An operator pushes an empty plastic pallet, 1200 mm wide, along the floor into a robot's stacking place. One side of it must end on a fixed line. Please design the piece that brings it there.

It sits on the upright face of a steel beam, 140 mm high with 3 mm walls, which runs along the pallet's path. Take the beam's outer end as y = 0 and its face as x = 0. The pallet comes in along +y, and its side must finish at x = 20. It stops with its leading end at y = 162. The pallet's solid edge lies 110 to 150 mm above the floor; the beam spans 81 to 221 mm.

Expect an entry error of 15 mm toward the beam, and knocks from pallet trucks. Indoors, dusty. Two per station, 240 a year.

The pallet has to be moved sideways while it slides in, so the piece is a wedge followed by a straight land. I cut it from 8 mm S235 plate by laser: the whole function is in the outline, and no tool is needed. It is welded to the beam along its 140 mm edge, so that a knock pushes the plate in its own plane, and powder coated with the frame.

The ramp starts only 2 mm proud of the beam and rises to 20 mm over 75 mm, about 13.5°. It therefore catches a pallet up to 18 mm off its line, more than the 15 mm asked. A 30 mm radius blends ramp into land, so the pallet's edge meets no corner. The land runs on to 140 mm, 22 mm short of the stopped pallet's end, and holds the side on its line. Mounted 125 to 133 mm above the floor, the plate meets the pallet's solid edge.

CAD program (CadQuery, mm):

```python
"""Pallet guide. Welded to the beam's face along x = 0; its ramp, which begins at y = 0, leads the pallet's side to its line."""

import cadquery as cq

BASE_STEP = -615
DATUM_T = 8
PALLET_GUIDE_L = 140
PALLET_GUIDE_RAMP = 75
PALLET_SIZE, PALLET_AT = (1200, 1000, 150), (5, -993)

PALLET_SIDE = PALLET_AT[0] - PALLET_SIZE[0] / 2

proud = PALLET_SIDE - BASE_STEP
piece = (
    cq.Workplane("XY")
    .polyline([(0, 0), (2, 0), (proud, PALLET_GUIDE_RAMP), (proud, PALLET_GUIDE_L), (0, PALLET_GUIDE_L)])
    .close()
    .extrude(DATUM_T)
    .edges("|Z")
    .edges(cq.selectors.NearestToPointSelector((proud, PALLET_GUIDE_RAMP, DATUM_T / 2)))
    .fillet(30)
    .edges("|Z and >X and >Y")
    .fillet(3)
)

result = piece
```
